A fruit crusher lies on a pail and must not slide off it. Four feet under its rails catch the rim from outside. Design that foot.

The rim is 290 to 300 mm across. Stiffening rings on the pail, up to 304 mm across, begin 25 mm below the rim. The foot's axis is 165 mm from the crusher's centre, and its top bears on the flat underside of a 25 mm wide rail that rests on the rim. A threaded insert in the rail has a head 8 mm across standing 0.5 mm proud. Its M5 thread runs from 4 to 13.5 mm above the underside and is closed at the end. The screw is a pan head M5 x 16, with a head 9.5 mm across and 3.7 mm high.

A hard shove puts up to 150 N sideways on one foot. It is wet with juice and rinse water. Quantity: 20,000 yearly.

Rubber is the obvious choice against a plastic rim: it takes the shove without marking the pail. EPDM stands water and damp storage, and compression moulding suits such a plain solid.

The foot is 21 mm across at the rail, which leaves nearly 5 mm to a centred 300 mm rim. It is 12 mm high, so it ends well above the pail's rings. The sides taper by 4 degrees and the lower edge is rounded.

The screw sits in an 11 mm recess from below, and its head ends about 3 mm inside. The floor under the head is 5 mm thick. That lets the screw reach 11 mm into the rail, with 7 mm in the thread and 2.5 mm left before the closed end; a floor under 2.5 mm would let it bottom. A shallow 8.5 mm recess on top clears the insert's head, so the rubber lies flat on the rail.

The model, in CadQuery:

```python
"""Foot."""

import cadquery as cq

DRAFT = 0.5  # the screw's recess has twice this; its hole and the insert's recess are straight
RIVET_HEAD = 0.5
RIVET_RECESS = 8.5  # across, for the insert's head
FOOT_D = 21
FOOT_H = 12
FOOT_TAPER = 4
FOOT_FLOOR, FOOT_RECESS, FOOT_HOLE = 5, 11, 5.2

recess = (
    cq.Workplane("XY", origin=(0, 0, -FOOT_H))
    .circle(FOOT_RECESS / 2)
    .extrude(FOOT_H - FOOT_FLOOR, taper=2 * DRAFT)
)

foot = (
    cq.Workplane("XY")
    .workplane(invert=True)
    .circle(FOOT_D / 2)
    .extrude(FOOT_H, taper=FOOT_TAPER)
    .faces("<Z")
    .edges()
    .fillet(1.5)
    .faces(">Z")
    .workplane()
    .cboreHole(FOOT_HOLE, RIVET_RECESS, RIVET_HEAD)
    .cut(recess)
)

result = foot
```
